Wires to a robot's wrist pass through a hollow reducer whose input spins at about 4,900 rpm. Something must keep them off it.

Distances are from the reducer's output face.

- Ahead of the face, the forearm's hub has a 16.1 mm bore, 10 mm long.
- Behind it, the output's bore is 16.2 mm for 19.7 mm. The guard may be fixed in these two bores only.
- Further back come the spinning input and its pulley, both with a 19 mm bore. The pulley's screw heads end 68 mm behind the face; the wires must be guarded to at least 75 mm.
- The guard turns slowly with the output, ±270°.
- The wires need a passage of at least 13 mm and rub lightly as they twist.
- Dry and greased inside. 60 a year.

Two bores of 16.1 and 16.2 mm call for a 16 mm tube, and the wires ask for as thin a wall as will stay round. Seamless precision steel tube, 16 × 1 mm, gives a 14 mm passage and needs only sawing to length and smoothing at the ends. Ends left as sawn would have sharp inner edges that chafe the twisting wires, so both ends are deburred and their inner edges rounded to 0.5 mm, half the wall.

The length is 90 mm: 10 mm in the forearm's hub and 80 mm behind the output face. That takes the free end 12 mm past the pulley's screw heads, so a slack wire can't fall onto them.

Beyond the output the tube stands free for about 60 mm, most of it inside bores of 19 mm with 1.5 mm of air all round. Steel keeps that gap better than a plastic tube of the same wall. The small play in the two fixed bores suits adhesive, which carries the little friction of the twisting wires.

CAD program (build123d, mm):

```python
"""Roll liner. z = 0 is its end in the forearm's hub, 10 mm ahead of the output face; z runs back from there."""

from build123d import *

UP = Rot(0, 0, 0)
UNDER_Z = (Align.CENTER, Align.CENTER, Align.MAX)
LINERS = {"Shoulder liner": (28, 1.5, 220), "Elbow liner": (28, 1.5, 180), "Roll liner": (16, 1, 90)}  # d, wall, length
EDGE_R = 0.5  # on the inner edges of both ends, where the wires rub


def bore(places, d, depth):
    with Locations(*places):
        Cylinder(d / 2, depth, align=UNDER_Z, mode=Mode.SUBTRACT)


def disc(d):
    return Face(Wire.make_circle(d / 2))


def plate(face, thickness, *holes):
    """A flat piece on z = 0 with through holes, each given as (places, diameter)."""
    with BuildPart() as part:
        extrude(face, thickness)
        for places, d in holes:
            bore([Pos(p.position.X, p.position.Y, thickness) for p in places], d, thickness)
    return part.part


def round_tube(d, wall, length):
    return plate(disc(d), length, ([UP], d - 2 * wall))


def make_roll_liner():
    with BuildPart() as part:
        add(round_tube(*LINERS["Roll liner"]))
        fillet(part.edges().filter_by(GeomType.CIRCLE).group_by(SortBy.RADIUS)[0], EDGE_R)
    return part.part


result = make_roll_liner()
```
